This bush fixes a pulley hub to a keyed shaft: pushed into the hub's cone, it must grip the shaft. Lengths run from the large face, angles from the hub's plain half hole.

- Hub: 8° included cone, 85.7 mm at the large face, 44.5 mm long. Axial half holes on an 82.6 mm circle: plain and blind at 0°, threaded 1/2 BSW at ±95°.
- Two domed set screws, 1/2 BSW × 25.4 mm, run in the hub's threads. Each pushes the bush inward with 23 to 31 kN and must end below the face.
- One of these screws must also drive the bush out, against the plain hole's floor.
- Shaft 24.875 to 25.0 mm, entering by hand; key 8 × 7, DIN 6885.
- Grip without key: 150 Nm, dry, friction 0.15.
- Run-out: 0.1 mm at most.
- Indoor, dusty; stored for 12 months.
- 20,000 a year.

The bush has to close by up to 0.198 mm, the play between its 25 E8 bore and the smallest shaft. A 1.5 mm slit at 180° lets it close. A relief slot at 0°, reaching 27.5 mm from the axis, leaves a 7.45 mm hinge in place of 22.4 mm of solid wall.

Behind the hinge, a threaded half hole runs right through, so one screw can jack the bush out. Pockets of 13.2 mm at ±95° guide the screws with 0.25 mm of play a side. At 25 mm deep plus the drill's point, they take the whole screw.

The keyway sits at 55°, in one half, so closing the slit does not pinch the key.

Grey iron is sand cast solid, with the cone as draft. Bore and cone are turned in one chucking to run true, and the slots are sawn last, while the ring is still stiff. Phosphate and oil protect it in store. On the loosest shafts the hinge may keep a set.

The model, in build123d:

```python
"""Bush. Small face on z = 0, removal hole toward +x, slit toward -x."""

from math import cos, radians, sin, tan
from build123d import *

big_d = 85.7
length = 44.5
half_angle = 4
rim_chamfer = 0.6
shaft_d = 25
bore_d = shaft_d + 0.04  # the lower limit of E8; H8 on this size gives its band
bore_chamfer = 0.8  # the same at the small face
key_width = 8
key_depth = 3.3  # runs right through
key_depth_band = 0.2  # plus only; the floor lies in the middle of it
key_angle = -55  # from the removal hole
slit_width = 1.5
relief_reach = 27.5  # from the axis; the same over the whole length
thread_d = 12.7
hole_circle = 82.6
pocket_angle = 95  # either side of the removal hole, 85 from the slit
pocket_d = 13.2  # close to the screw, to keep it in the hub's half thread
pocket_depth = 25
drill_point = 118
countersink_d = 13.2
small_d = big_d - 2 * length * tan(radians(half_angle))
key_reach = bore_d / 2 + key_depth + key_depth_band / 2
hole_r = hole_circle / 2
pocket_places = [(hole_r * cos(radians(a)), hole_r * sin(radians(a))) for a in (pocket_angle, -pocket_angle)]

with BuildPart() as bush:
    with BuildSketch(Plane.XZ) as wall:
        Polygon((bore_d / 2, 0), (small_d / 2, 0), (big_d / 2, length), (bore_d / 2, length), align=None)
        chamfer(wall.vertices().sort_by(Axis.X)[-2:], rim_chamfer)
        chamfer(wall.vertices().sort_by(Axis.X)[:2], bore_chamfer)
    revolve(axis=Axis.Z)

    # Plain pockets: the screws run in the hub's half threads and push on these floors
    point_height = pocket_d / 2 / tan(radians(drill_point / 2))
    with Locations((0, 0, length - pocket_depth)), Locations(*pocket_places):
        Cylinder(pocket_d / 2, pocket_depth, align=(Align.CENTER, Align.CENTER, Align.MIN), mode=Mode.SUBTRACT)
        Cone(0, pocket_d / 2, point_height, align=(Align.CENTER, Align.CENTER, Align.MAX), mode=Mode.SUBTRACT)

    # Removal hole: a screw in this half thread jacks the bush out; it runs right through
    with Locations((hole_r, 0, length)):
        CounterSinkHole(thread_d / 2, countersink_d / 2, counter_sink_angle=90)

    # Keyway, relief slot and slit
    with BuildSketch():
        Rectangle(key_reach, key_width, rotation=key_angle, align=(Align.MIN, Align.CENTER))
        Rectangle(relief_reach, slit_width, align=(Align.MIN, Align.CENTER))
        Rectangle(big_d / 2, slit_width, align=(Align.MAX, Align.CENTER))
    extrude(amount=length, mode=Mode.SUBTRACT)

result = bush.part
```
